A cable conduit of Ø42 runs along a robot's upper arm and must be held close to the joint at each end. The place for its saddle lies above the joint's screws, so something has to bridge them and come off when the joint is tightened.

Measure from the joint's axis along the arm. The arm has two ribs, each 18 mm wide and 58 apart, from 139 to 209 mm out, level on top, with an M6 thread in each at 164 mm. The saddle's two M6 screws are also 58 apart and belong at 104 mm. Screw heads below come within 3 mm of the ribs' level. A fitter may pull at the conduit with 300 N. Each arm takes two, so 600 a year.

The bridge is a flat cantilever: screwed down at 164 mm, with the saddle 60 mm nearer the joint. I cut it by laser from S235 and blacken it.

An upward pull of 300 N makes 18 N m at the fixing holes. There 63 mm of the 76 mm width is left, and at 6 mm thick the stress is about 48 MPa. The thickness also gives the saddle's M6 screws six turns of thread, so no nuts are needed over the joint's screws. The underside has to stay flat, because the heads below leave only 3 mm.

The plate runs from 90 to 184 mm. Its inner end carries the whole saddle foot, and its outer end rests on 45 mm of rib. With the saddle off, two screws free it, and the joint's screws can be reached. Both ends of the arm use the same piece.

CAD program (OpenSCAD, mm):

```openscad
// Clamp plate.

$fn = 96;

CLEAR_M6 = 6.6;
THREAD_M6 = 6;

SADDLE_SPAN = 58;
CLAMP_FIX = 164;
CLAMP_SADDLE = 104;
CLAMP_T = 6;
CLAMP_PLATE_X = [90, 184];

eps = 0.01;

module oblong(length, width, radius) {
    offset(r = radius)
        offset(delta = -radius)
            square([length, width], center = true);
}

module hole_pair(x, d) {
    for (y = [-SADDLE_SPAN / 2, SADDLE_SPAN / 2])
        translate([x, y, -eps])
            cylinder(d = d, h = CLAMP_T + 2 * eps);
}

module clamp_plate_blank() {
    difference() {
        translate([(CLAMP_PLATE_X[0] + CLAMP_PLATE_X[1]) / 2, 0, 0])
            linear_extrude(CLAMP_T)
                oblong(CLAMP_PLATE_X[1] - CLAMP_PLATE_X[0], SADDLE_SPAN + 18, 8);
        hole_pair(CLAMP_FIX, CLEAR_M6);
    }
}

difference() {
    clamp_plate_blank();
    // saddle threads
    hole_pair(CLAMP_SADDLE, THREAD_M6);
}
```
